- The pivot of a folding propeller blade. The blade must swing by hand with light friction and never be clamped.
- An M8 bolt of class A4-80, tightened to about 15 kN, draws a top plate toward the hub with this part between them.
- Between the same two faces lie the blade's root, 15 mm thick with a 14 mm bore, and a 1 mm slippery washer on each side of it.
- A rubber ring in the hub stands 1.05 mm proud and pushes that stack against the plate. It should stay squeezed by more than half of this height.
- Pull of the blade: about 7 kN at 2,600 rpm.
- Wet with spray liquid; the blade is glass-filled nylon.
- 16,000 a year.

The bolt's force has to bypass the blade, so the bush must be longer than the stack. Root and washers make 17 mm and the bush is 17.4 mm. The 0.4 mm left over keeps the blade free, and the rubber ring, squeezed by 0.65 of its 1.05 mm, fills it and sets the friction.

The outside is 13.85 mm, for 0.15 mm of play in the blade's bore. The blade's pull spreads over 14 x 15 mm, about 34 MPa on the nylon. The bore of 8.1 mm locates closely on the bolt.

At the ends, inside the 0.3 mm chamfers, about 86 mm² carries 15 kN: 174 MPa. Cold-drawn 303 stainless takes that, resists rust and turns freely from bar, which counts at 16,000 a year. The chamfers let the blade and washers slide on without scraping.

The model, in CadQuery:

```python
"""Blade bush. The bolt clamps it between hub and plate. The blade swings on it, and its length sets the squeeze of the friction ring"""

import cadquery as cq

BLADE_T = 15
WASHER_T = 1
BLADE_BUSH = 14
BLADE_PLAY = 0.15
BLADE_END_PLAY = 0.4


def bush(bore, d, length):
    return (
        cq.Workplane("XY")
        .circle(d / 2)
        .extrude(length)
        .edges("%CIRCLE")
        .chamfer(BUSH_EDGE)
        .faces(">Z")
        .workplane()
        .hole(bore)
    )


BUSH_EDGE = 0.3
PIVOT_BUSH = (8.1, BLADE_BUSH - BLADE_PLAY, BLADE_T + 2 * WASHER_T + BLADE_END_PLAY)

result = bush(*PIVOT_BUSH)
```
